Task: the block that carries the rolling hand of a robot arm and its motor. Distances forward are from the motor's face, others from the roll axis.

- Motor behind: 9 mm pilot, 2 mm high, and two M3 threads 8.5 mm left and right of the axis.
- The hand's hub runs in two bearings 17 × 26 × 5 mm, side by side, with a 1 mm shim behind them. Its collar starts at 15 mm.
- Two side plates with inner faces 32 mm apart hold the block by M3 screws, 7.5 mm forward and 17 mm above and below the axis.
- An angle reader on top and a cable socket underneath sit 21 mm from the axis, each on M3 screws 4 and 11 mm forward.
- Load: 3 N m about the axis, and about 2 N m that tilts the hand.
- Low weight, as it hangs at the arm's end.

Two a year are needed.

Six neighbours meet in this block, and the motor's axis must agree with the bearings'. I mill it from solid 6061, 32 wide, 42 high and 15 thick. Pilot and bearing seat share one axis.

The seat is 25.99 mm across and 11 mm deep, for two 5 mm bearings and the shim. Behind it a 4 mm floor holds the motor, with a 9.02 mm hole for the pilot. The motor's screws are countersunk in that floor and go in from the front before the bearings, so their heads lie flush under the shim.

The bearings' middles are only 5 mm apart, so 2 N m of tilt loads each with 2 / 0.005 = 400 N. That is the cost of a short, light wrist.

Eight M3 threads take the neighbours: two in each side, 8 mm deep, and two each above and below, 5 mm deep. The shallow ones still leave 1.5 mm to the seat.

CAD program (build123d, mm):

```python
"""Roll block. z = 0 lies on the roll motor; two bearings and a shim fill its bore."""

from build123d import *

PITCH = {3: 0.5, 4: 0.7, 5: 0.8, 6: 1, 8: 1.25, 10: 0.75}  # ISO metric; M10 is the fine bush thread of a potentiometer
CLEAR = {3: 3.4, 4: 4.5, 5: 5.5, 6: 6.6, 8: 9}  # ISO 273 medium
BEARINGS = {"6004": (20, 42, 12), "6005": (25, 47, 12), "6803": (17, 26, 5), "6804": (20, 32, 7), "6810": (50, 65, 7),
            "6901": (12, 24, 6), "7001": (12, 28, 8), "7900": (10, 22, 6)}  # ISO 15: bore, outside, width
LEAD = 0.5  # lead-in chamfer
H7 = 0.02  # by which a reamed or bored hole is over size where a standard shaft, pin or pilot slides in
K7, N7 = 0.01, 0.02  # by which a bearing's seat is under size, up to 30 mm and above
CAP_T = 4
MOTOR_BOSS = 9
MOTOR_SCREWS = [(-8.5, 0), (8.5, 0)]
ROLL_READER_SCREWS = (4, 11)
LINK_Z = 16
ROLL_X = -84
ROLL_Y = -10
ROLL_BLOCK_T = 15
ROLL_BLOCK_H = 42


def facing(origin, way, x=None):
    """A place whose Z points along way."""
    return Location(Plane(origin, x_dir=x, z_dir=way))


def on_face(points, z, down=False):
    """Places on a face at height z, looking up or down."""
    return [Location((x, y, z), (180 if down else 0, 0, 0)) for x, y in points]


TOP = (Align.CENTER, Align.CENTER, Align.MAX)
FOOT = (Align.CENTER, Align.CENTER, Align.MIN)


def bearing_seat(number):
    """Its diameter and its width."""
    _, outside, width = BEARINGS[number]
    return round(outside - (K7 if outside <= 30 else N7), 2), width


def bores(places, diameter, depth):
    with Locations(*places):
        Cylinder(diameter / 2, depth, align=TOP, mode=Mode.SUBTRACT)


def tapped(places, size, depth, through=False):
    """Threaded holes; a blind one is drilled three pitches deeper."""
    bores(places, size, depth)
    if not through:
        bores(places, round(size - PITCH[size], 1), depth + 3 * PITCH[size])


def countersunk(places, size, depth):
    """Holes for ISO 10642 screws."""
    bores(places, CLEAR[size], depth)
    with Locations(*places):
        Cone(CLEAR[size] / 2, 1.12 * size, 1.12 * size - CLEAR[size] / 2, align=TOP, mode=Mode.SUBTRACT)


def seats(places, diameter, depth):
    """Bored seats, with a lead-in."""
    bores(places, diameter, depth)
    with Locations(*places):
        Cone(diameter / 2, diameter / 2 + LEAD, LEAD, align=TOP, mode=Mode.SUBTRACT)


ROLL_SCREWS = [(ROLL_X - ROLL_BLOCK_T / 2, ROLL_Y + y) for y in (-17, 17)]


def roll_block_screws(way, lug=0):
    """On its top (1) or its underside (-1)."""
    return [facing((0, way * (ROLL_BLOCK_H / 2 + lug), z), (0, way, 0)) for z in ROLL_READER_SCREWS]


with BuildPart() as block:
    Box(2 * LINK_Z, ROLL_BLOCK_H, ROLL_BLOCK_T, align=FOOT)
    seats(on_face([(0, 0)], ROLL_BLOCK_T), bearing_seat("6803")[0], ROLL_BLOCK_T - CAP_T)
    bores(on_face([(0, 0)], ROLL_BLOCK_T), MOTOR_BOSS + H7, ROLL_BLOCK_T)
    countersunk(on_face(MOTOR_SCREWS, CAP_T), 3, CAP_T)
    tapped([facing((side * LINK_Z, y - ROLL_Y, ROLL_BLOCK_T / 2), (side, 0, 0)) for side in (-1, 1) for _, y in ROLL_SCREWS], 3, 8)
    tapped(roll_block_screws(1) + roll_block_screws(-1), 3, 5)

result = block.part
```
